- Job: a cross frame inside a small plastic rescue craft. It takes the roll moment of a side float from a bar on the hull's side to deck, bottom and stringer.
- Datum: x from the craft's centre plane, z from the ground.
- Shells, of ASA, inside: flat bottom at z = 11.5 out to about x = 150, a round bilge, then a side at about x = 231 up to the hull's rim at z = 145. Above that lies the deck's side, at about x = 235.
- Stringer: outer face at x = 82, top at z = 147.
- Bar, of aluminium: z = 120 to 145, inner face at about x = 221.
- A battery tub hangs above: underside at z = 150, out to x = 95.
- A 6 mm hose passes at x = 93, z = 129. Bilge water must pass along the bottom, near x = 105.
- Load: 400 N on a float, 96 mm outside the rail, makes 38 N m. It acts nearest the front one of two frames, which may take most of it.
- Wet, salty air.
- 400 a year.

The frame has to touch four things at once, so its outline is the hull's own section, less a bond line. I rout it from 12 mm ASA plate, the shells' family of plastic, so one adhesive holds everything, and all but the aluminium bar grow alike. Over the bar's 25 mm the difference stays under 0.1 mm.

A notch takes the bar on three sides. The plate goes on to z = 165, which bonds it to 20 mm of deck above the rim. Inboard the top slopes down to z = 141 and stays under the tub.

A window of 85 × 80 with 25 mm corners saves weight. It leaves about 27 mm at the bilge. If that limb alone took the 38 N m, it would see 6 × 38,000/(12 × 27²) = 26 MPa, a little over half of what ASA bears.

The router can't cut a sharp inside corner, so the notch has reliefs of 2 mm radius, routed with a 4 mm cutter. The ledge under the bar is only 8.4 mm deep and the bar's top about 10 mm. Reliefs of 4.5 mm radius, each 9 mm across, would leave the bar held by its inner face alone. The small ones leave about 4.5 mm of ledge below the bar and 6 mm above it. A half-round of 12 mm radius at the bottom lets the bilge drain, and an 8 mm hole is drilled for the hose.

The model, in CadQuery:

```python
"""Web. Takes the roll moment of a wing from its backing bar to deck, bottom and stringer.

The plate is drawn flat: height above the ground runs along y, and the thickness along z.
"""

import math
import cadquery as cq

WALL = 3.5
SHEER = 120  # height of the lower edge of deck and shroud
LAP, LAP_GAP, HULL_DRAFT = 25, 0.8, 1 / 40  # both lap over the hull like a box's lid, on a bed of adhesive
RIM = SHEER + LAP
KEEL = 8  # height of the flat bottom
FLOOR = KEEL + WALL
SIDE_X, SIDE_Z, SIDE_SLOPE = 239, 140, 1 / 30  # the flat of the side: a point on it, and its draft
BOND = 0.1  # bond line of the structural adhesive
BED = FLOOR + BOND
DECK_LINES = [  # from the shoulder down to the lower edge, on either side of the web
    [(229, 690, 201), (238, 690, 170), (238.5, 690, 155), (241, 690, 80)],
    [(233, 790, 194), (238, 790, 170), (238.5, 790, 155), (241, 790, 80)],
    [(233, 890, 191), (238, 890, 170), (238.5, 890, 155), (241, 890, 80)],
    [(233, 1010, 189), (238, 1010, 170), (238.5, 1010, 155), (241, 1010, 80)],
]
SHOULDER_BLEND = 0.4  # reach of the blend at the shoulder's edge, as a share of the way to the next line
WATERLINES = [(96, 0.02), (85, 0.03), (62, 0.08), (35, 0.23), (KEEL, 0.63), (KEEL, 1)]
BOTTOM_X = 152  # half width of the flat bottom
PLATE, THIN_PLATE = 12, 8  # transom, stern plate, webs and belly frame; stringers, saddle and switch shelf
RELIEF = 2  # radius with which the router runs past an inside corner; small, so that a ledge is left below and above the bar
STRINGER_X = 74
WEB_TOP, WEB_WINDOW = 165, ((150, 85), (85, 80))
HOSE_X, HOSE_Z, HOSE_HOLE = 93, 129, 8  # the cooling hoses run through the webs
LIMBER_X = 105
LIMBER_R = 12
RAIL_Z = 137
RAIL_Y = 725
BACKING_U = -18  # inner face of the backing bars

RAIL = cq.Plane(
    origin=(SIDE_X + 2 * BOND + (SIDE_Z - RAIL_Z) * SIDE_SLOPE, RAIL_Y, RAIL_Z),
    xDir=(1, 0, SIDE_SLOPE),
    normal=(0, -1, 0),
)


def fair(points, steps, slope=False):
    """Points along the cubic spline that a row of control points guides, or its slopes there."""
    beyond = lambda a, b: tuple(2 * p - q for p, q in zip(a, b))
    guides, out = [beyond(points[0], points[1]), *points, beyond(points[-1], points[-2])], []
    for k in range((len(points) - 1) * steps + 1):
        span = min(k // steps, len(points) - 2)
        t = k / steps - span
        if slope:
            weights = (-3 * (1 - t) ** 2, 9 * t * t - 12 * t, -9 * t * t + 6 * t + 3, 3 * t * t)
        else:
            weights = ((1 - t) ** 3, 3 * t**3 - 6 * t * t + 4, -3 * t**3 + 3 * t * t + 3 * t + 1, t**3)
        out.append(tuple(sum(w * c for w, c in zip(weights, axis)) / 6 for axis in zip(*guides[span : span + 4])))
    return out


def inside_of(guides, steps):
    """Points on a shell's inside, less the bond line, from the guides of its outside, top to bottom."""
    inset, out = WALL + 2 * BOND, []
    for (x, z), (dx, dz) in zip(fair(guides, steps), fair(guides, steps, True)):
        length = math.hypot(dx, dz)
        out.append((x + inset * dz / length, z - inset * dx / length))
    return out


def deck_side():
    """The deck's inside at the web, from the shoulder down to the rail."""
    rows = []
    for shoulder, edge, *side in DECK_LINES:
        blend = tuple(e + (s - e) * SHOULDER_BLEND for e, s in zip(edge, shoulder))
        rows.append([blend, edge, *side])
    # a tenth of the way from the second line to the third is y = 800, the web's place
    guides = [fair(line, 10)[11] for line in zip(*rows)]
    return [p for p in inside_of([(x, z) for x, _, z in guides], 8)[8:] if p[1] > RAIL_Z]


def hull_side():
    """The hull's inside at the web, from the rail down to the flat bottom."""
    rim = SIDE_X + (SIDE_Z - RIM) * SIDE_SLOPE - (WALL + LAP_GAP) * math.hypot(1, SIDE_SLOPE)
    upright = [(rim + HULL_DRAFT * (z - RIM), z) for z in (RIM + 26, RIM, SHEER, SHEER - 14)]
    side = upright[-1][0]
    flat = BOTTOM_X * math.tanh(rim / 130) / math.tanh(SIDE_X / 130)
    bilge = [(side + (flat - side) * middle, z) for z, middle in WATERLINES]
    return [p for p in inside_of(upright + bilge, 4) if p[1] < RAIL_Z]


root, (middle, size) = STRINGER_X + THIN_PLATE + BOND, WEB_WINDOW
low, high = (RAIL.toWorldCoords((BACKING_U - BOND, v, 0)) for v in (SHEER - RAIL_Z - BOND, RIM - RAIL_Z + 1))
notch = [(low.x, low.z), (high.x, RIM + BOND)]
deck, hull = deck_side()[::-1], hull_side()[::-1]

# the frame's outline, from the bottom up
web = (
    cq.Workplane("XY")
    .moveTo(root, FLOOR + 2 * BOND)
    .lineTo(*hull[0])
    .spline(hull[1:], includeCurrent=True)
    .lineTo(*deck[0])
    .spline(deck[1:], includeCurrent=True)
    .lineTo(root, deck[-1][1])
    .close()
    .extrude(PLATE)
)
web = web.intersect(
    cq.Workplane("XY")
    .polyline([(root, 0), (300, 0), (300, WEB_TOP), (middle[0], WEB_TOP), (root, HOSE_Z + 12)])
    .close()
    .extrude(PLATE)
)

# notch for the backing bar
web = web.cut(
    cq.Workplane("XY")
    .polyline([notch[0], (300, low.z), (300, RIM + BOND), notch[1]])
    .close()
    .extrude(PLATE)
)

# window
web = web.cut(cq.Workplane("XY").box(*size, 3 * PLATE).edges("|Z").fillet(25).translate((*middle, 0)))

# reliefs, limber hole and hose hole
for points, radius in (
    ([(x + RELIEF - 2 * BOND, z) for x, z in notch], RELIEF),
    ([(LIMBER_X, BED)], LIMBER_R),
    ([(HOSE_X, HOSE_Z)], HOSE_HOLE / 2),
):
    web = web.cut(cq.Workplane("XY").pushPoints(points).circle(radius).extrude(PLATE))

result = web
```
